Needed: the link between a clock's minute wheel and its hour wheel, turning on a fixed stud. Positions are from the front plate's outer face.

1. The stud is 1.95 mm across. A washer closes it off at 6.6 mm.
2. The minute wheel is brass, 1.2 mm thick with a 3.8 mm bore, and lies from 1.3 to 2.5 mm. It must turn with this part for good.
3. The hour wheel has 48 teeth of module 0.4, 20 degrees, profile shift -0.3, on an axis 12 mm away. It turns once for every four turns of this part.
4. The hour wheel normally lies from 4.7 to 5.9 mm, but can float forward as far as the washer while the minute hand is off. It must stay in mesh.
5. The greatest torque is 4.5 mN m, when someone forces the hands.

It turns once in three hours, with little or no oil. 20,000 a year.

Four to one from 48 teeth gives 12 leaves, with a shift of +0.3 to suit the hour wheel and the 12 mm spacing. The leaves run from 2.5 to 6.5 mm, almost to the washer, so the hour wheel stays in mesh wherever it floats.

Their rear end face is also the stop for the minute wheel. The wheel slides on from behind, over a seat of 3.82 mm that is barely tight in its bore, and a lip is staked over it, 4.4 mm across and 0.3 mm high. On a seat only 1.2 mm long I trust a staked lip more than a press fit.

A 3.2 mm boss behind the lip keeps the wheel off the plate. The whole part runs from 0.1 to 6.5 mm, which leaves 0.2 mm of end play.

C260 brass takes the staking without cracking and runs well on a steel stud. The part is turned and bored to 2.0 mm, then hobbed; about 1 mm of wall remains under the leaves.

The part in CadQuery (millimetres):

```python
"""Minute pinion. z runs forward, and the front plate's outer face lies at z = 28.5 (FRONT), not at 0."""

from math import acos, cos, degrees, pi, radians, sin, tan
import cadquery as cq

EDGE = 0.15
SNUG = 0.02
STAKE_W, STAKE_H = 0.6, 0.3  # the lip that is staked over a wheel on a short seat: wider than the bore by, high
PLATE_T = 1.5
GAP = 27
FRONT = GAP + PLATE_T
MINUTE_PINION = (0.4, 12, 0.3)
PRESSURE_ANGLE = 20
BACKLASH = 0.04
WHEEL_T = 1.2


def polar(r, angle):
    return r * cos(radians(angle)), r * sin(radians(angle))


PIVOT = 2
MINUTE_BORE = 3.8
MINUTE_Z = 29.8


def tip_d(gear):
    """Eight-leaf pinions are topped, to keep a land on their tips."""
    module, teeth, shift = gear
    return module * (teeth + 2 * shift + (1.6 if teeth < 10 else 2))


def root_d(gear):
    module, teeth, shift = gear
    return module * (teeth + 2 * shift - 2.5)


MINUTE_SLEEVE = [(0, FRONT + 0.1), (3.2, MINUTE_Z - STAKE_H), (MINUTE_BORE + STAKE_W, MINUTE_Z), (MINUTE_BORE + SNUG, MINUTE_Z + WHEEL_T), (tip_d(MINUTE_PINION), 35)]


def contour(rows):
    """The (radius, z) corners of a turned piece, with its two ends chamfered."""
    points = [(d / 2, z) for (_, z0), (d, z1) in zip(rows, rows[1:]) for z in (z0, z1)]
    (r0, z0), (r1, z1) = points[0], points[-1]
    return [(r0 - EDGE, z0), (r0, z0 + EDGE), *points[1:-1], (r1, z1 - EDGE), (r1 - EDGE, z1)]


def toothed(gear, z):
    """The outline of an involute gear at height z, each flank as one arc."""
    module, teeth, shift = gear
    alpha, root, tip = radians(PRESSURE_ANGLE), root_d(gear) / 2, tip_d(gear) / 2
    base = module * teeth / 2 * cos(alpha)
    half = (pi / 2 + 2 * shift * tan(alpha) - BACKLASH / module) / teeth + tan(alpha) - alpha
    rolls = [(r, acos(min(base / r, 1))) for r in (root, (root + tip) / 2, tip)]
    flank = [(r, degrees(half - tan(a) + a)) for r, a in rolls]
    outline = cq.Workplane("XY", origin=(0, 0, z))
    for k in range(teeth):
        rise, fall = ([polar(r, 360 * k / teeth + side * a) for r, a in flank] for side in (-1, 1))
        outline = outline.lineTo(*rise[0]) if k else outline.moveTo(*rise[0])
        outline = outline.threePointArc(rise[1], rise[2]).lineTo(*fall[2]).threePointArc(fall[1], fall[0])
    return outline.close()


rows = MINUTE_SLEEVE
z0, z1 = rows[-2][1], rows[-1][1]

core = [*rows[:-1], (root_d(MINUTE_PINION) - 0.01, z1)]
result = (
    cq.Workplane("XZ")
    .polyline([(0, z1), (0, rows[0][1]), *contour(core)])
    .close()
    .revolve(360, (0, 0, 0), (0, 1, 0))
    .union(toothed(MINUTE_PINION, z0).extrude(z1 - z0))
    .cut(cq.Workplane("XY").circle(PIVOT / 2).extrude(z1))
)
```
